A cargo drone hangs its load from a two-legged bridle, and this part takes one leg at each side of the body. Measure from the craft's centre, x sideways and y lengthwise. The part lies on the lower plate under two arm blocks, whose stepped undersides leave 5 mm above the plate. M5 screws pass at (90.5, ±90.5) and 4 mm locating pins at (84.5, ±84.5); the blocks are 10 mm wide there. Near y = 0 the plate is cut clear beyond x = 84. A 12 mm post stands at (99, 36) on one side of the craft and at (-99, 36) on the other, and one part must fit both sides. The leg ends in a snap hook up to 10 mm thick or 25 mm webbing, and pulls 100 N down and up to 100 N inward. We need 800 a year.

The pull comes midway between two fixings 181 mm apart, so this is a beam with an eye in its middle. It is laser-cut from 5 mm 7075-T6 sheet, which fills the step under the blocks and needs no bends.

The bar is 8 mm wide, from x = 84 to 92, which passes the post with 1 mm to spare. Taken as simply supported, 100 N gives 4.5 N m each way. The bar alone then sees about 155 MPa from the downward pull and 97 MPa from the inward one. The sum of 250 MPa is half of 7075's yield, and nearly all of 6061's. Twist from the eye's outer bar, 19 mm off, adds only about 20 MPa.

The eye is 12 × 28 mm, so 25 mm webbing passes without folding, and a 6 mm bar closes it outside. The edges of its outline and eye are milled to 1 mm chamfers to spare the webbing. At each end a rounded tab, 10 mm wide like the block, turns 45° to take screw and pin. The part is symmetrical end to end, so it serves both sides.

The part in build123d (millimetres):

```python
"""Cargo rail."""

import math
from build123d import *

CLEAR = {2: 2.4, 3: 3.4, 4: 4.5, 5: 5.5}
ROOT_R = 140  # the bolt above each root block, from which the block's lengths count
ROOT_LEG_W = 10
ROOT_PIN_D = 4
ROOT_PINS_X = (7, -20.5)
ROOT_PIN_PLAY = 0.1
RAIL_SCREW_X = -12
RAIL_X, RAIL_W, RAIL_T, RAIL_TAB_R, RAIL_FILLET, RAIL_EDGE = 88, 8, 5, (119.5, 128), 3, 1
EYE_SIZE, EYE_BAR = (12, 28, 4), 6  # for a snap hook or 25 mm webbing; the two legs of the load's bridle meet under the middle
EYE_X = RAIL_X + (RAIL_W + EYE_SIZE[0]) / 2


def on_arm(r, heading):
    return r * math.cos(math.radians(heading)), r * math.sin(math.radians(heading))


def rounded_outline(corners):
    """A face through corners (x, y, radius)."""
    with BuildSketch(mode=Mode.PRIVATE) as outline:
        Polygon(*[c[:2] for c in corners], align=None)
        for radius in sorted({c[2] for c in corners} - {0}):
            fillet([v for v in outline.vertices() if any(r == radius and math.hypot(v.X - x, v.Y - y) < 0.001 for x, y, r in corners)], radius)
    return outline.sketch


def rail_outline():
    inner, outer, eye_out, eye_end = RAIL_X - RAIL_W / 2, RAIL_X + RAIL_W / 2, EYE_X + EYE_SIZE[0] / 2 + EYE_BAR, EYE_SIZE[1] / 2 + EYE_BAR
    half = [(eye_out, eye_end, EYE_SIZE[2] + EYE_BAR), (outer, eye_end, EYE_BAR), (outer, RAIL_X, 0), (inner, RAIL_X, 0)]
    with BuildSketch(mode=Mode.PRIVATE) as outline:
        add(rounded_outline(half + [(x, -y, r) for x, y, r in reversed(half)]))
        with Locations(*[Location(on_arm(sum(RAIL_TAB_R) / 2, heading), heading) for heading in (-45, 45)]):
            SlotCenterToCenter(RAIL_TAB_R[1] - RAIL_TAB_R[0], ROOT_LEG_W)
        fillet([v for v in outline.vertices() if abs(v.Y) > 2 * eye_end and round(v.X, 3) in (inner, outer)], RAIL_FILLET)
        with Locations((EYE_X, 0)):
            RectangleRounded(*EYE_SIZE, mode=Mode.SUBTRACT)
    return outline.sketch


RAIL_HOLES = {d: [on_arm(ROOT_R + x, heading) for heading in (-45, 45)] for d, x in ((CLEAR[5], RAIL_SCREW_X), (ROOT_PIN_D + 2 * ROOT_PIN_PLAY, ROOT_PINS_X[1]))}

with BuildPart() as rail:
    extrude(rail_outline(), RAIL_T, dir=(0, 0, 1))
    chamfer(rail.edges().filter_by(Plane.XY), RAIL_EDGE)
    for d, places in RAIL_HOLES.items():
        with Locations(*places):
            Hole(d / 2)

result = rail.part
```
